- Carries a short gear shaft in a robot's wrist. One piece must serve two places; in the first it is also the pivot of the wrist's swinging nose.
- Datum: the mounting face, outward positive.
- Mounting: 56 mm bore; four M8 threads on a 78 mm circle at 45°.
- Shaft: two 6003 bearings, 17 × 35 × 10 mm, with outer faces at +25 and −38 mm. Its middle is 22 mm across.
- First place: a 61820 bearing, 100 × 125 × 13 mm, from +7 to +20 mm. It is pressed on before fitting; its inner ring is at least 109 mm across.
- Second place: a pocket 112 mm across and 25 mm deep.
- A gear turns from +28 mm outward.
- Load: about 2 kN on the large bearing.
- Greased.
- 200 a year.

Making one piece serve both places means that the pivot's 100 mm seat must also fit the 112 mm pocket, which it does. All seats share one axis, so the part is turned from C45, 63 mm long.

A 55.94 mm pilot, 38 mm long, centres it in the 56 mm bore. Next comes the 100 mm land, 20 mm long, and a flange 107 mm across and 5 mm thick. The flange is the shoulder for the large bearing and the face that rests on the press. It stays within the 109 mm inner ring, so it can't rub on the outer one.

Inside, a 35 mm seat at each end holds a shaft bearing, their middles 53 mm apart. The 29 mm bore between them leaves a 3 mm shoulder for each and clears the shaft. The four M8 heads are sunk 9 mm, out of the way of the gear that turns 3 mm off.

The model, in CadQuery:

```python
"""Bearing cartridge. Carries a short gear shaft; in the first place it is also the pivot of the wrist's nose.

The mounting face lies at z = -82, and outward is toward -z.
"""

import cadquery as cq

EDGE = 0.5
SLIP = 0.06
CLEARANCE = {3: 3.4, 4: 4.5, 5: 5.5, 6: 6.6, 8: 9, 10: 11, 12: 13.5, 16: 17.5}
COUNTERBORE = {6: 11, 8: 15, 10: 18, 12: 20, 16: 26}
B6003 = (17, 35, 10)
B6820 = (100, 125, 13)
SMALL_MITRE_ENDS = (20, 44)
BODY_FAR = -82
GEAR_CASE_FLOOR = -107
CARTRIDGE_PILOT = 56
CARTRIDGE_FLANGE = 107
CARTRIDGE_CIRCLE = 78
SUPPORT_Z = -102
CARTRIDGE_BOLT_SEAT = -98


far, near = GEAR_CASE_FLOOR, -SMALL_MITRE_ENDS[1]
flange = CARTRIDGE_FLANGE / 2
support = B6820[0] / 2
pilot = (CARTRIDGE_PILOT - SLIP) / 2
seat = B6003[1] / 2
bore = 29 / 2

profile = [
    # outside
    (flange - EDGE, far),
    (flange, far + EDGE),
    (flange, SUPPORT_Z - EDGE),
    (flange - EDGE, SUPPORT_Z),
    (support, SUPPORT_Z),
    (support, BODY_FAR - EDGE),
    (support - EDGE, BODY_FAR),
    (pilot, BODY_FAR),
    (pilot, near - EDGE),
    (pilot - EDGE, near),
    # inside
    (seat + EDGE, near),
    (seat, near - EDGE),
    (seat, near - B6003[2]),
    (bore + EDGE, near - B6003[2]),
    (bore, near - B6003[2] - EDGE),
    (bore, far + B6003[2] + EDGE),
    (bore + EDGE, far + B6003[2]),
    (seat, far + B6003[2]),
    (seat, far + EDGE),
    (seat + EDGE, far),
]

cartridge = (
    cq.Workplane("XZ")
    .polyline(profile)
    .close()
    .revolve(360, (0, 0), (0, 1))
    .faces("<Z")
    .workplane(origin=(0, 0, far))
    .polarArray(CARTRIDGE_CIRCLE / 2, 45, 360, 4)
    .cboreHole(CLEARANCE[8], COUNTERBORE[8], CARTRIDGE_BOLT_SEAT - far)
)

result = cartridge
```
